We need a belt pulley that turns the tool spindle of a robot, 3,000 a year. It sits on the upper end face of a rotating nut; take that face as z 0.

The nut's body is 45 mm across, with four M4 threads on a 37 mm circle in its face. A 25 mm shaft passes through and slides up and down. The belt is 3GT, 20 mm wide, centred at z 12, and comes from a 20 tooth pinion; the ratio must be 4:1. The axes are upright, so a separate steel disc, 3 mm thick, carries the belt's lower edge. It has a 52.5 mm bore and four M3 threads on a 59 mm circle, and its top lies at z 1.2.

Peak torque is 13 N m in both directions, at up to 333 rpm. A fixed casting lies at z −4 and other rotating parts begin at z 40. Screws can be reached only from above. The air is dry and indoor.

A ratio of 4:1 on 20 teeth means 80 teeth. I saw the blank from 6061 pulley bar, whose grooves are already finished, and turn the rest. Anodising protects the teeth.

The toothed rim runs from z 1.2 to 23, which covers the belt's 2 to 22. Below it a 52 mm hub centres the steel disc and holds a register 2 mm deep that fits over the nut's body. The register centres the pulley, so the screws only clamp.

Peak torque puts 13 / (4 × 0.0185) = 176 N on each M4 screw, little enough for friction to carry. Their heads bear on a 6 mm web, as do those of the M3 screws for the disc, where it is 4.8 mm thick. A 66 mm recess above the web lets a key reach all eight from above, and takes out metal. Some 3.6 mm of rim remains under the grooves. The shaft has a 27 mm bore, 1 mm clear all round.

The part in FreeCAD (millimetres):

```python
"""Spline nut pulley."""

import math
import FreeCAD as App
import Part
from FreeCAD import Vector

CENTRE = [(0, 0)]
CLEAR = {3: 3.4, 4: 4.5, 5: 5.5, 8: 9}
LEAD_IN = 0.5


def polar(radius, angle, centre=(0, 0)):
    return centre[0] + radius * math.cos(math.radians(angle)), centre[1] + radius * math.sin(math.radians(angle))


def circle_of(count, diameter, start=0, centre=(0, 0)):
    return [polar(diameter / 2, start + 360 * k / count, centre) for k in range(count)]


NUT_D = 45
PULLEY_PCD = 37
PULLEY_SCREWS = circle_of(4, PULLEY_PCD, 45)
BELT_PITCH = 3
BELT_LAND = 0.38
TOOTH_H, TOOTH_TIP_R, TOOTH_FLANK_R, TOOTH_FLANK_OFFSET, TOOTH_ROOT_R, GROOVE_PLAY = 1.14, 0.85, 1.52, 0.61, 0.25, 0.03
SECOND_BELT_LARGE = 80


def pitch_radius(teeth):
    return teeth * BELT_PITCH / (2 * math.pi)


PULLEY_BORE = 27
ROLL_REGISTER = 2
ROLL_PULLEY_H = 23
PULLEY_WEB = 6
PULLEY_RECESS = 66
RING_SEAT, RING_HUB_D, RING_SCREWS = 1.2, 52, circle_of(4, 59)


def turned(profile):
    """A profile of (radius, z) revolved about the z axis."""
    points = [Vector(r, 0, z) for r, z in profile]
    face = Part.Face(Part.makePolygon(points + points[:1]))
    return face.revolve(Vector(0, 0, 0), Vector(0, 0, 1), 360)


def rounds(d, z0, z1, at=CENTRE):
    return [Part.makeCylinder(d / 2, z1 - z0, Vector(x, y, z0)) for x, y in at]


def register(d, mouth, floor):
    """A bored seat with its lead-in."""
    way = math.copysign(LEAD_IN, floor - mouth)
    return turned([(0, mouth), (d / 2 + LEAD_IN, mouth), (d / 2, mouth + way), (d / 2, floor), (0, floor)])


def tip_radius(teeth):
    return pitch_radius(teeth) - BELT_LAND


def tooth_points(play):
    """Along the belt and down from its land: ends and middles of a tooth's five arcs (root, flank, tip, flank, root)."""
    flank, centre = TOOTH_FLANK_R + play, (-TOOTH_FLANK_OFFSET, 0)
    low = math.degrees(math.asin(TOOTH_ROOT_R / (flank + TOOTH_ROOT_R)))
    high = math.degrees(math.atan2(TOOTH_H - TOOTH_TIP_R, TOOTH_FLANK_OFFSET))
    root = polar(flank + TOOTH_ROOT_R, low, centre)
    half = [polar(TOOTH_ROOT_R, angle, root) for angle in (-90, -130)] + [polar(flank, angle, centre) for angle in (low, (low + high) / 2, high)]
    return [(-along, depth) for along, depth in half] + [(0, TOOTH_H + play)] + half[::-1]


def toothed_outline(teeth, z):
    teeth = [[Vector(x, y, z) for x, y in tooth] for tooth in teeth]
    edges = []
    for tooth, after in zip(teeth, teeth[1:] + teeth[:1]):
        edges += [Part.Arc(*tooth[k:k + 3]).toShape() for k in range(0, len(tooth) - 1, 2)]
        edges.append(Part.LineSegment(tooth[-1], after[0]).toShape())
    return Part.Wire(edges)


def grooves(teeth, start=0.5):
    """The points of each groove of a pulley; the first lies start pitches round from +x."""
    groove = [(tip_radius(teeth) - depth, along) for along, depth in tooth_points(GROOVE_PLAY)]
    return [[polar(r, 360 * (k + start) / teeth + math.degrees(along / r)) for r, along in groove] for k in range(teeth)]


def toothed_rim(teeth, z0, z1, start=0.5):
    return Part.Face(toothed_outline(grooves(teeth, start), z0)).extrude(Vector(0, 0, z1 - z0))


def nut_seat(depth):
    """A pulley takes its rotating nut in a register, and is screwed to the nut's end."""
    return (
        [register(NUT_D, -depth, 0)]
        + rounds(PULLEY_BORE, 0, PULLEY_WEB)
        + rounds(CLEAR[4], 0, PULLEY_WEB, PULLEY_SCREWS)
    )


pulley = toothed_rim(SECOND_BELT_LARGE, RING_SEAT, ROLL_PULLEY_H)
pulley = pulley.fuse(rounds(RING_HUB_D, -ROLL_REGISTER, RING_SEAT)[0]).removeSplitter()
cuts = rounds(PULLEY_RECESS, PULLEY_WEB, ROLL_PULLEY_H)
cuts += nut_seat(ROLL_REGISTER)
cuts += rounds(CLEAR[3], RING_SEAT, PULLEY_WEB, RING_SCREWS)
for tool in cuts:
    pulley = pulley.cut(tool)

result = pulley.removeSplitter()
Part.show(result)
```
